One side of a mains-powered laser cabinet has to open for repairs; all terminals face it. Design the cover for that side.

The opening is 425 mm long and 374 high, with a rebate 2 mm deep. From its centre, the ledges above and below have M4 threads at −145, 0 and +145 mm along, ±180.5 mm up and down.

Fans at the rear hold the cabinet slightly under room pressure. About 22 m³/h of cooling air should enter through this cover, low down, where it can rise past the power supplies. The largest supply lies behind the stretch from −170 to +45 mm along, and from −162 to −47 mm in height.

Fingers must not reach live parts. A metal cover must be earthed; the cabinet has a lead with an M4 ring terminal for it. Fitters take the cover off often, with one key. It is a visible outer face of the machine, and we make 200 a year.

A flat sheet does all of this, so the panel is cut on the laser from 2 mm 5052, holes and air slots in the same run, and powder-coated. At 2 mm it lies flush in its rebate. It measures 424.2 × 373.2 mm, which leaves 0.8 mm for cutting tolerance and paint.

Six M4 clearance holes match the ledges. All screws are alike, so one key takes the panel off.

Paint keeps the panel from sure contact with screws and ledges, so it has an earth stud of its own, which the model leaves out: M4 × 8 in AlMg3, welded to the inner face (z = 2 in the model) at +127.5 mm along and −147 mm in height. The stud is masked before painting. Its lead must be long enough to lay the panel beside the cabinet with the earth still on.

The air comes in through eight upright slots, 3 mm wide and 40 long, at a pitch of 22 mm. They lie between −134 and +24 mm along, beside the lower part of the large supply, so air has to pass it on the way up. Slots of 3 mm keep fingers out.

Their open area is about 8 × 118 = 945 mm². The wanted 22 m³/h then flows at some 6.5 m/s, which the fans must be able to draw; that is to be measured.

The model, in CadQuery:

```python
"""Service panel."""

import cadquery as cq

CLEARANCE = {3: 3.4, 4: 4.5, 5: 5.5, 6: 6.6}


def both(half, middle=0):
    return middle - half, middle + half


def row(count, pitch, middle=0):
    return [middle + (k - (count - 1) / 2) * pitch for k in range(count)]


PLATE_T = 10
CABINET_L = 445
CABINET_H = 384
DECK_L = CABINET_L - 2 * PLATE_T
GROOVE_FLOOR = 5
PANEL_PLAY = 0.8
SIDE_T = 2
SILL_Z = 11.5
INTAKE_W, INTAKE_L = 3, 40  # laser-cut air slots
PANEL_L, PANEL_H = DECK_L - PANEL_PLAY, CABINET_H - 2 * GROOVE_FLOOR - PANEL_PLAY
PANEL_HOLES = [(x, y) for y in both(CABINET_H / 2 - SILL_Z) for x in row(3, 145)]
PANEL_SLOTS = [(x, -125) for x in row(8, 22, -55)]  # beside the foot of the laser supply


def make_cabinet_side():
    return (
        cq.Workplane("XY")
        .box(PANEL_L, PANEL_H, SIDE_T, centered=(True, True, False))
        .edges("|Z")
        .fillet(1)
    )


panel = (
    make_cabinet_side()
    .faces(">Z")
    .workplane(origin=(0, 0, 0))
    .pushPoints(PANEL_SLOTS)
    .slot2D(INTAKE_L, INTAKE_W, 90)
    .cutThruAll()
    .faces(">Z")
    .workplane(origin=(0, 0, 0))
    .pushPoints(PANEL_HOLES)
    .hole(CLEARANCE[4])
)

result = panel
```
